- Release button that holds a carrier's lever shut and frees it under one finger.
- All positions from its pivot, a 2 mm pin: x rearward, y left, z from mid-height.
- Lever catch: front face x = -5.2, from y = 0.8 to its tip at y = -0.5. It pulls forward with 8 N, and arrives from the front when the lever is closed. Its rear is a ramp from x = -4.8 at the tip to x = -2.7 at y = 0.8.
- Housing: plates at z = ±6.7, right wall y = -16.5, front plane x = -7.2, floor x = 2.4. A ledge on the right stops the pressed button at 17°.
- Coil spring: 4.8 outside, 3.9 bore, on the floor at y = -11.2, 8 mm long when fitted; 3.1 N, 0.73 N/mm.
- Finger force to release: 3 to 10 N. A hard press of 50 N may happen.
- Plastics V-0; 200,000 yearly.

A rocker suits this room: the finger presses at the right, the hook moves sideways off the catch at the left. It is moulded in V-0 PC-ABS, in one piece, with the mould parted at mid-height.

The key is a plate 1.4 thick and 12.8 high. Its left end, at y = 0.5, is the hook and covers the catch by 1 mm. That overlap is centred on the pivot, so the lever's pull doesn't turn the button. The ramp on the catch meets the hook's rounded front corner, so the closing lever pushes the hook aside.

The finger pad is 9.3 from the pivot. The hook clears after about 10°, when the spring gives 4.6 N, so the finger needs 4.6 × 11.2 / 9.3 = 5.5 N, plus friction at the catch.

Under 50 N the key spans from pivot to ledge. Taken as a point load, the moment is 173 N·mm and the stress 41 MPa, below the 55 or so at which PC-ABS yields. A tail behind the hub meets the floor and sets the rest position, and a short spigot keeps the coil in place.

CAD program (CadQuery, mm):

```python
"""Button, about its pivot. SEAM_X, FLOOR_X, ROCKER (the pivot) and COIL_Y are measured from the carrier's origin."""

import math

import cadquery as cq

WALL = 1.2
DRAFT = 0.5
SEAM_X = -4.5
FLOOR_X = SEAM_X - WALL
PIN_D = 2
PIN_PLAY = 0.15
BODY_H = 12.8
ROCKER = (-8.1, -17.8)
FINGER_PAD_Y, FINGER_PAD_D = -9.3, 8
KEY_FRONT, KEY_BACK, KEY_Y, ARM_Y, ROCKER_R, TAIL = -7, -5.6, (-14.8, 0.5), (-3.1, -1.2), 2.1, 3.4
COIL_Y = -29
SPIGOT_D = 3.5


def corners(wire, *points):
    return [min(wire.Vertices(), key=lambda v: (v.Center() - cq.Vector(*p)).Length) for p in points]


def cone(d, height, taper, origin, direction):
    """A round boss that narrows from its base."""
    r = d / 2
    return cq.Workplane(
        obj=cq.Solid.makeCone(
            r, r - height * math.tan(math.radians(taper)), height, cq.Vector(*origin), cq.Vector(*direction)
        )
    )


tail_x = FLOOR_X - ROCKER[0]

# key, arm, hub and the tail that stops it on the housing's floor
plan = cq.Wire.makePolygon(
    [
        cq.Vector(*p)
        for p in (
            (KEY_FRONT, KEY_Y[0]),  # the key's right end
            (KEY_BACK, KEY_Y[0]),
            (KEY_BACK, ARM_Y[0]),
            (0, ARM_Y[0]),
            (ROCKER_R, -1.2),
            (tail_x, 1),
            (tail_x, TAIL),
            (tail_x - 1.4, TAIL),
            (-ROCKER_R, 1.2),
            (-ROCKER_R, ARM_Y[1]),
            (KEY_BACK, ARM_Y[1]),
            (KEY_BACK, KEY_Y[1]),  # the key's left end is the hook
            (KEY_FRONT, KEY_Y[1]),
        )
    ],
    close=True,
)
plan = plan.fillet2D(
    0.6,
    corners(plan, (KEY_FRONT, KEY_Y[0]), (KEY_FRONT, KEY_Y[1]), (-ROCKER_R, 1.2), (ROCKER_R, -1.2), (0, ARM_Y[0])),
)
plan = plan.fillet2D(2, corners(plan, (KEY_BACK, ARM_Y[0])))

spigot = cone(SPIGOT_D, 1.5, 5, (KEY_BACK - 0.1, COIL_Y - ROCKER[1], 0), (1, 0, 0))
finger_pad = cone(FINGER_PAD_D, 0.3, 45, (KEY_FRONT + 0.1, FINGER_PAD_Y, 0), (-1, 0, 0))

button = (
    cq.Workplane("XY")
    .add(plan)
    .toPending()
    .extrude(BODY_H / 2, both=True, taper=DRAFT)
    .union(spigot)
    .union(finger_pad)
    .cut(cq.Workplane("XY").cylinder(2 * BODY_H, (PIN_D + PIN_PLAY) / 2))
)

result = button
```
